This is the turn button that locks the battery cover of a toy seaplane. A finger turns it a quarter, without tools. Heights are from the surface of its bearing plate, on the turning axis.
- Cover: its tail is 0.7 mm thick, lies on the surface and ends 2.3 mm ahead of the axis. It may stand slightly proud and must be pressed home.
- Plate: recess 6.7 mm across, 1.2 deep; below it a rubber ring for a 3.5 mm stem; then a bore of 3.7 mm that ends 4.6 down.
- Stop: a quarter-ring wall, radius 3.9 to 4.9 mm, 2 high, behind and to one side of the axis. Its end faces lie 0.75 mm from the axis lines.
- Retained from below by an M2 washer, 0.3 thick, and a 1.7 × 5 mm tapping screw.
- Sun and spray; 50,000 a year.

A bar 1.5 mm thick just fits between the stop's two end positions, so the same wall sets shut and open. The bar's toe reaches 6 mm forward, which covers 3.7 mm of the lid's tail. Its heel reaches 5 mm, enough to meet the stop. The bar's underside is 0.5 mm up, 0.2 below the top of the lid. Its lower edges are bevelled 0.6 mm along both sides, to 1.1 mm up, so the toe rides up onto a lid as much as 0.4 mm proud and presses it down.

A paddle 7 mm long and 7 high gives the finger a grip. Below, a collar of 6.3 mm carries the downward push, and a stem of 3.5 mm runs 4.8 mm down, 0.2 beyond the plate, so tightening the screw does not jam it. The lid lifts the key by that 0.2 mm before the washer holds it, which brings the bar's underside to 0.7 mm, level with a lid pressed home. A bar that started at 0.7 would rise to 0.9 and leave the lid 0.2 mm proud. The lid's tail also reaches 0.85 mm over the collar, whose top is therefore 0.4 mm down: with the key lifted, it still clears the lid by 0.2 mm.

ASA suits sun and takes a thread-forming screw. The pilot hole is 1.3 mm across and 5.3 deep, with 1.1 mm of wall round it. The mould parts on the paddle's plane, and a side pin forms the pilot.

CAD program (build123d, mm):

```python
"""Latch key."""

from build123d import *

WALL = 0.7
PADDLE_L, PADDLE_T, PADDLE_H = 7, 1.5, 7
TOE_L, HEEL_L, TOE_H = 6, 5, 1.6  # a turn button: its toe lies over the canopy's tail
STEM_D, STEM_L, COLLAR_D, COLLAR_T, LATCH_PLAY = 3.5, 4.8, 6.3, 1.2, 0.2
BAR_Z = WALL - LATCH_PLAY  # the canopy lifts the key by its play before the washer holds it
PILOT_D = 1.3
PILOT_L = 5.3
ON_FLOOR = (Align.CENTER, Align.CENTER, Align.MIN)

with BuildPart() as key:
    with BuildSketch(Plane.YZ) as paddle:
        with Locations((0, BAR_Z)):
            Rectangle(PADDLE_L, PADDLE_H, align=(Align.CENTER, Align.MIN))
        fillet(paddle.vertices().group_by(Axis.Y)[-1], 2)
        with Locations((-TOE_L, BAR_Z)):
            Rectangle(TOE_L + HEEL_L, TOE_H, align=(Align.MIN, Align.MIN))
        chamfer(paddle.vertices().group_by(Axis.X)[0], 0.4)
    extrude(amount=PADDLE_T / 2, both=True)
    with BuildSketch(Plane.XZ):  # ramps: the toe rides up onto the canopy and presses it home
        with Locations((-PADDLE_T / 2, BAR_Z), (PADDLE_T / 2, BAR_Z)):
            RegularPolygon(3 * LATCH_PLAY, 4)
    extrude(amount=TOE_L, both=True, mode=Mode.SUBTRACT)
    with BuildSketch(Plane.XZ):
        stem = STEM_D / 2
        Polygon((0, -STEM_L), (stem - 0.3, -STEM_L), (stem, 0.3 - STEM_L), (stem, -COLLAR_T), (COLLAR_D / 2, -COLLAR_T), (COLLAR_D / 2, -2 * LATCH_PLAY),
                (stem, -2 * LATCH_PLAY), (stem, WALL + 0.5), (0, WALL + 3), align=None)  # the lifted collar clears the canopy's tail
    revolve(axis=Axis.Z)
    with Locations((0, 0, -STEM_L)):
        Cone(PILOT_D / 2 + 0.04, PILOT_D / 2, PILOT_L, align=ON_FLOOR, mode=Mode.SUBTRACT)

result = key.part
```
